Design the body that joins a trolling reel's two side plates and carries them on the rod foot. Datum: the spool's axis at mid-length; angles run from the rod's tip, upward.

- Spool: 94.5 mm across, reaching 43 mm to the handle side and 44.5 mm to the far side. Line lies between flanges 76.4 mm apart and leaves forward; a thumb reaches it from above. Line of 0.45 mm must not slip past the rims.
- Side plates: seat at ±47 mm, with spigots 94.9 mm across and 1.5 mm long. M3 screws enter 7 mm at radius 50.5 mm, at 90, -5, 185 and 245 degrees; the far end has one more at -65.
- Foot: a saddle under a body 110 mm across. Four radial M4 screws, 14.7 mm either side of mid-length and 9 degrees either side of straight down, end at radius 49.2 mm.
- The harness pulls 600 N rearward, 57.7 mm above the axis, on two separate lugs. The M3 screws at 90 degrees hold these between the body's ends and the side plates.

Salt spray; 1,500 a year.

The spool's gap decides the form: one barrel of 6061-T6, turned from tube. Its 95 mm bore is cut in one chucking, so both spigots and the spool share a centre and 0.25 mm is left round the rims.

Between the end lands the bore swells to 98.4 mm, which saves weight. The wall goes from 6.5 mm at the ends to 5.8 mm in the middle.

Eight windows are milled through. The two large ones, front and rear, are 81.4 mm long, so line from the full 76.4 mm width runs out freely. They leave a top bar 18.6 mm wide at its middle. Six lower windows leave slanting bars toward the foot. Corner radii of 5.2 mm and more admit a stout cutter, and a 1.8 mm chamfer takes off the edges that line and thumb meet.

The M3 holes are 8 mm deep in end rings only 6.3 mm wide, so they lie where bars or solid wall back them. The windows face five ways, which costs set-ups. Anodising protects the whole.

CAD program (build123d, mm):

```python
"""Frame."""

from math import cos, radians, sin
from build123d import *

CUT = Mode.SUBTRACT
FRAME_D, FRAME_END_D, FRAME_L = 110, 108, 94
FRAME_BORE, FRAME_BELLY, FRAME_LAND = 95, 98.4, 8
WINDOW_X, WINDOW_R, WINDOW_CHAMFER, WINDOW_ANGLE, WINDOW_REACH = 40.7, 6, 1.8, -45, 42
SILL, SILL_END, TOP_BAR, TOP_BAR_END = -4.7, -0.8, -9.3, -12.3
VEE_TIP, VEE_CORNER, VEE_TOP, VEE_R = -16, (23.5, 21.7), 29, 8
SIDE_WINDOW = [(WINDOW_X, -9.5, 5.2), (WINDOW_X, 45.5, 7.3), (9.5, -18.3, 5.2)]
BOLT_R = 50.5
BOLT_SEAT = 7
BOLT_L = 14
FAR_BOLTS = (90, -5, 185, 245, -65)
HANDLE_BOLTS = FAR_BOLTS[:-1]
FOOT_T = 6.5
FOOT_SCREW_X = 14.7
FOOT_SCREW_ANGLE = 9
FOOT_SCREW_SINK = 0.3
AXIS_HEIGHT = FRAME_D / 2 + FOOT_T
HALF = FRAME_L / 2


def polar(r, angle):
    return r * cos(radians(angle)), r * sin(radians(angle))


FOOT_SEAT = Plane((0, -FRAME_D / 2, 0), x_dir=(0, 0, -1), z_dir=(0, 1, 0)).location
FOOT_SCREWS = [Pos(i * FOOT_SCREW_X, 0, FRAME_D / 2) * Rot(X=180 + j * FOOT_SCREW_ANGLE) * Pos(Z=AXIS_HEIGHT - FOOT_SCREW_SINK) for i in (1, -1) for j in (1, -1)]


def boss(d, z0, z1, *places, mode=Mode.ADD):
    """Cylinders along Z."""
    with Locations(*places or [(0, 0)]), Locations((0, 0, (z0 + z1) / 2)):
        Cylinder(d / 2, abs(z1 - z0), mode=mode)


def bore(d, z0, z1, *places):
    boss(d, z0, z1, *places, mode=CUT)


def round_corners(sketch, radius, *points):
    fillet([sketch.vertices().sort_by_distance((*p, 0))[0] for p in points], radius)


def outline(*corners):
    """A polygon; a corner's third number is its radius."""
    with BuildSketch() as s:
        Polygon(*[c[:2] for c in corners], align=None)
        for c in corners:
            if len(c) == 3:
                round_corners(s, c[2], c[:2])
    return s.sketch


def facing(angle):
    """The plane through the spool's axis that looks toward this angle."""
    return Plane((0, 0, 0), x_dir=(0, 0, -1), z_dir=(*polar(1, angle), 0))


def barrel():
    with BuildPart() as p:
        with BuildSketch(Plane.YZ):
            with BuildLine():
                crown = ThreePointArc((FRAME_END_D / 2, -HALF), (FRAME_D / 2, 0), (FRAME_END_D / 2, HALF))
                Polyline(crown @ 1, (0, HALF), (0, -HALF), crown @ 0)
            make_face()
        revolve(axis=Axis.Z)
    return p.part


def frame_belly():
    with BuildLine():
        return ThreePointArc((FRAME_BORE / 2, FRAME_LAND - HALF), (FRAME_BELLY / 2, 0), (FRAME_BORE / 2, HALF - FRAME_LAND))


def line_window(middle, end, reach):
    with BuildSketch() as s:
        with BuildLine():
            edge = ThreePointArc((-WINDOW_X, end), (0, middle), (WINDOW_X, end))
            Polyline(edge @ 1, (WINDOW_X, reach), (-WINDOW_X, reach), edge @ 0)
        make_face()
        round_corners(s, WINDOW_R, (WINDOW_X, end), (-WINDOW_X, end))
    return s.sketch


def lower_windows():
    x, y = VEE_CORNER
    with BuildSketch() as s:
        with BuildLine():
            ThreePointArc((x, y), (0, VEE_TOP), (-x, y))
            Polyline((-x, y), (0, VEE_TIP), (x, y))
        make_face()
        fillet(s.vertices(), VEE_R)
        add([outline(*[(side * u, v, r) for u, v, r in SIDE_WINDOW]) for side in (1, -1)])
    return s.sketch


def windows():
    """The front windows, by the angle from which each is seen; the rear ones are alike."""
    return {0: line_window(SILL, SILL_END, WINDOW_REACH), 90: line_window(TOP_BAR, TOP_BAR_END, -WINDOW_REACH), WINDOW_ANGLE: lower_windows()}


with BuildPart() as p:
    add(barrel())
    with BuildSketch(Plane.YZ):
        with BuildLine():
            add(belly := frame_belly())
            Polyline(belly @ 1, (FRAME_BORE / 2, HALF), (0, HALF), (0, -HALF), (FRAME_BORE / 2, -HALF), belly @ 0)
        make_face()
    revolve(axis=Axis.Z, mode=CUT)
    for angle, window in windows().items():
        for plane in (facing(angle), Plane(Rot(Y=180) * facing(angle).location)):
            extrude(plane * window, FRAME_D, dir=plane.z_dir, mode=CUT)
    outside = max(p.faces().filter_by(lambda f: len(f.inner_wires()) == 8), key=lambda f: f.area)
    chamfer([e for wire in outside.inner_wires() for e in wire.edges()], WINDOW_CHAMFER)
    for end, angles in ((1, HANDLE_BOLTS), (-1, FAR_BOLTS)):
        bore(3, end * HALF, end * (HALF - BOLT_L + BOLT_SEAT - 1), *[polar(BOLT_R, a) for a in angles])
    bore(4, 0, -15, *[FOOT_SEAT * at for at in FOOT_SCREWS])

result = p.part
```
